At the front end of a cast epoxy shaft, a steel drive stub has to pass on up to 75 N m, and this piece is the socket that is cast into the resin to receive it. The resin end is Ø68 mm and 38 mm long; the stub enters 30 mm from the end face with a hexagon 18.92 mm across flats that has one corner cut away, and its Ø30 collar then bears on that same face under a light spring load. The angle between stub and shaft must always come out the same, the stub is pushed in blind during assembly, and 600 are made a year.

Resin is weak beside steel, so the torque must leave over a large surface. I start from C45 hexagon bar, 32 mm across flats and 32 mm long, with its corners turned down to Ø36. At 75 N m the flats' edges press on the resin with about 75,000 / (6 × 25.8 × 8.2² / 3) = 22 MPa. At least 16 mm of resin remains outside it.

A groove, Ø30 and 4 mm wide, locks the piece lengthwise, and the inner end has a 5 mm radius so that it doesn't start a crack.

The socket is broached right through, 19 mm across flats with one corner filled, so the stub fits at one angle only. Under the groove 4 mm of steel remains. A 45° lead-in, Ø23 at the mouth, guides the blind stub and leaves a ring out to Ø30 for its collar.

The part in build123d (millimetres):

```python
"""Coupling."""

from functools import cache
from math import cos, dist, radians, tan
from build123d import *

ANCHOR_HEX, ANCHOR_D, ANCHOR_L = 32, 36, 32  # across flats, across the turned corners, length: 22 MPa on the resin at 75 N m
ANCHOR_EDGE, ANCHOR_GROOVE = 5, (30, 4)
COUPLING_HEX, COUPLING_LEAD_D = 19, 23


def outline(points, plane=Plane.XY):
    """A closed sketch through (u, v) or (u, v, corner radius)."""
    with BuildSketch(plane) as sketch:
        with BuildLine():
            Polyline(*[p[:2] for p in points], close=True)
        make_face()
        for radius in sorted({p[2] for p in points if len(p) == 3}):
            corners = [p[:2] for p in points if p[2:] == (radius,)]
            fillet([v for v in sketch.vertices() if any(dist((v.X, v.Y), p) < 0.01 for p in corners)], radius)
    return sketch.sketch


def half_section(*points):
    """The section of a round piece, as (radius, z), to revolve about Z."""
    return outline(points, Plane.XZ)


@cache
def hexagon(flats, length, bevel=(True, True)):
    """A hexagon on z = 0, flats toward y, its corners turned off at either end."""
    corner = flats / 2 / cos(radians(30)) + 0.1
    low, high = ((corner - flats / 2) * tan(radians(35)) * end for end in bevel)
    with BuildPart() as part:
        with BuildSketch():
            RegularPolygon(flats / 2, 6, major_radius=False)
        extrude(amount=length)
        if any(bevel):
            revolve(half_section((0, 0), (flats / 2 - 0.1, 0), (corner, low), (corner, length - high), (flats / 2 - 0.1, length), (0, length)), Axis.Z, mode=Mode.INTERSECT)
    return part.part


def keyed_hexagon(flats):
    """A hexagon with one corner cut off, so that it mates one way only."""
    with BuildSketch() as sketch:
        RegularPolygon(flats / 2, 6, major_radius=False)
        split(bisect_by=Plane.YZ.offset(-flats / 2))
    return sketch.sketch


ON_BASE = (Align.CENTER, Align.CENTER, Align.MIN)
PLAIN = (False, False)


@cache
def anchor():
    """A hexagon on z = 0 that keys steel in the shaft's resin: its corners turned off, its inner end rounded, a groove round its middle."""
    r, root, near, far = ANCHOR_D / 2, ANCHOR_GROOVE[0] / 2, (ANCHOR_L - ANCHOR_GROOVE[1]) / 2, (ANCHOR_L + ANCHOR_GROOVE[1]) / 2
    with BuildPart() as part:
        add(hexagon(ANCHOR_HEX, ANCHOR_L, PLAIN))
        revolve(half_section((0, 0), (r, 0), (r, near), (root, near), (root, far), (r, far), (r, ANCHOR_L, ANCHOR_EDGE), (0, ANCHOR_L)), Axis.Z, mode=Mode.INTERSECT)
    return part.part


@cache
def make_coupling(solid=False):
    with BuildPart() as part:
        add(anchor())
        if not solid:
            extrude(keyed_hexagon(COUPLING_HEX), amount=ANCHOR_L, mode=Mode.SUBTRACT)
            Cone(COUPLING_LEAD_D / 2, 0, COUPLING_LEAD_D / 2, align=ON_BASE, mode=Mode.SUBTRACT)  # lead-in for the stub
    return part.part


result = make_coupling()
```
